Three of these join a drill's feed hub to the knobs that the operator pushes, so 9,000 are needed a year. Taking the inner tip as datum, the tip is tightened against a steel shaft, the hub's M12 thread ends at its outer face 13.5 mm away, and the knob, which has an M12 thread 27 mm deep, has its foot at 87 mm. The hand pushes sideways with up to 250 N at 126 mm from the tip, outdoors and in wet gloves.

The worst section is the thread root at the hub's face. There 250 N acts on a lever of 112.5 mm, or 28 N m. On the 9.85 mm root of an M12 thread that bends to about 300 N/mm², above the 235 N/mm² at which plain mild steel yields, so the rod is 42CrMo4.

Both neighbours have M12 threads, so the handle is a plain 12 mm bar, 111 mm long, with no shoulder to turn. The inner thread is 20 mm long and runs past the hub's face, so the tip reaches the shaft before the thread runs out. The outer one is 25 mm long, and the knob locks on its run-out. Chamfers of 1.2 mm start both threads, and the inner one leaves a flat tip to bear on the shaft. Lathe work and zinc plating finish it.

CAD program (CadQuery, mm):

```python
"""Handle."""

import cadquery as cq

HANDLE_D = 12
HANDLE_L = 111
HANDLE_CHAMFER = 1.2

result = (
    cq.Workplane("XY")
    .circle(HANDLE_D / 2)
    .extrude(HANDLE_L)
    .faces("<Z or >Z")
    .edges()
    .chamfer(HANDLE_CHAMFER)
)
```
